- Body of the pressure vessel that keeps a survey vehicle's computers dry at 2,000 m: 20 MPa outside, air inside.
- Two cradles, each 25 mm thick, hold it at 165 mm either side of mid-length. They fit a 250 mm circle with a flat 122 mm below the axis. It must neither roll nor slide in them.
- A cap closes each end. Its spigot is 215.8 mm across and 22 long, with two 3 mm O-rings that seal in a 216 mm H7 bore. Six M6 screws on a 233 mm circle hold it, and a 6 mm dowel at the top sets its angle.
- The caps' inner faces stand 536 mm apart.
- A 204 mm disc slides in with the electronics.
- One a year.

Sawn 6061-T6 tube of 250 × 20 mm needs little more than its ends machined, and it's light for its strength. At 580 mm long it gives the 536 mm between the cap faces.

The raw bore is 210 mm, which clears the disc by 3 mm all round. Each end is opened to 216 mm over 24 mm of length and honed. That 3 mm step cleans up any tube within its extrusion tolerance. A 30° lead-in guides the O-rings past the edge.

The seal bore leaves 17 mm of wall all round. Its hoop stress is 2 × 20 × 125²/(125² − 108²) = 158 MPa, against about 240 MPa yield. The wall still holds the M6 threads with 5.5 mm on each side.

Two flats, 3 mm deep and 25.5 mm wide, are milled underneath. Their floors stop the tube from rolling in the cradles, and their shoulders stop it from sliding.

CAD program (FreeCAD, mm):

```python
"""Control tube. Its axis is z, with z = 0 at mid-length; +y is the top as it lies in its cradles."""

import FreeCAD as App
import Part
from FreeCAD import Vector
import math

PITCH = {3: 0.5, 4: 0.7, 5: 0.8, 6: 1.0, 8: 1.25, 12: 1.5}  # M12 is a fine thread
THREAD_DEPTH = dict(tube=14, tray=17, anode=13, can=12, cap=9, pin=11, pad=12, duct=13, holder=11, probe=9, plug=13, body=9)  # of the blind holes
DOWEL = (6, 20)
DOWEL_FLOOR = 2
PLATE = 25
BULKHEAD_X = 165
SPIGOT, SEAL_STEP, LEAD_IN = 22, 3, 1  # the step cleans up a seal bore in any extruded tube that is within its tolerance
CONTROL = dict(d=250, wall=20, length=580, flange=25, screw=6, screws=6, z=455, cradles=BULKHEAD_X, seal=210)
KEY_DEPTH, KEY_W = 3, PLATE + 0.5  # a flat under the tube lies in each cradle and holds it against rolling and sliding
BOTH = (-1, 1)


def section_of(corners):
    """The half section (r, z) of a turned piece."""
    points = [Vector(r, 0, z) for r, z in corners]
    return Part.Face(Part.makePolygon(points + points[:1]))


def circle_of(pcd, count, start=0):
    angles = [math.radians(start + 360 * k / count) for k in range(count)]
    return [(pcd / 2 * math.cos(a), pcd / 2 * math.sin(a)) for a in angles]


def tapped(d, depth, point, way):
    """A blind thread, over a core hole three pitches deeper."""
    core = Part.makeCylinder((d - PITCH[d]) / 2, depth + 3 * PITCH[d], point, way)
    return core.fuse(Part.makeCylinder(d / 2, depth, point, way))


def seal_bore(vessel):
    return vessel["d"] / 2 - vessel["wall"] + SEAL_STEP


def cap_screws(vessel):
    return circle_of(vessel["d"] / 2 + seal_bore(vessel), vessel["screws"])


def cap_dowel(vessel):
    """At the top of each end, so that a cap goes on one way only."""
    return 0, (vessel["d"] / 2 + seal_bore(vessel)) / 2


def tube_section(vessel):
    r, bore, end = vessel["d"] / 2, seal_bore(vessel), vessel["length"] / 2
    half = [(r, end), (bore + LEAD_IN, end), (bore, end - LEAD_IN / math.tan(math.radians(30))), (bore, end - SPIGOT - 2), (bore - SEAL_STEP, end - SPIGOT - 2)]
    return half + [(x, -z) for x, z in reversed(half)]


vessel = CONTROL

shell = section_of(tube_section(vessel)).revolve(Vector(0, 0, 0), Vector(0, 0, 1), 360)

for s in BOTH:
    corner = Vector(-vessel["d"] / 2, -vessel["d"] / 2 - KEY_DEPTH, s * vessel["cradles"] - KEY_W / 2)
    shell = shell.cut(Part.makeBox(vessel["d"], 2 * KEY_DEPTH, KEY_W, corner))

for s in BOTH:
    end, inward = s * vessel["length"] / 2, Vector(0, 0, -s)
    for x, y in cap_screws(vessel):
        shell = shell.cut(tapped(vessel["screw"], THREAD_DEPTH["tube"], Vector(x, y, end), inward))
    x, y = cap_dowel(vessel)
    shell = shell.cut(Part.makeCylinder(DOWEL[0] / 2, DOWEL[1] / 2 + DOWEL_FLOOR, Vector(x, y, end), inward))

result = shell
Part.show(result)
```
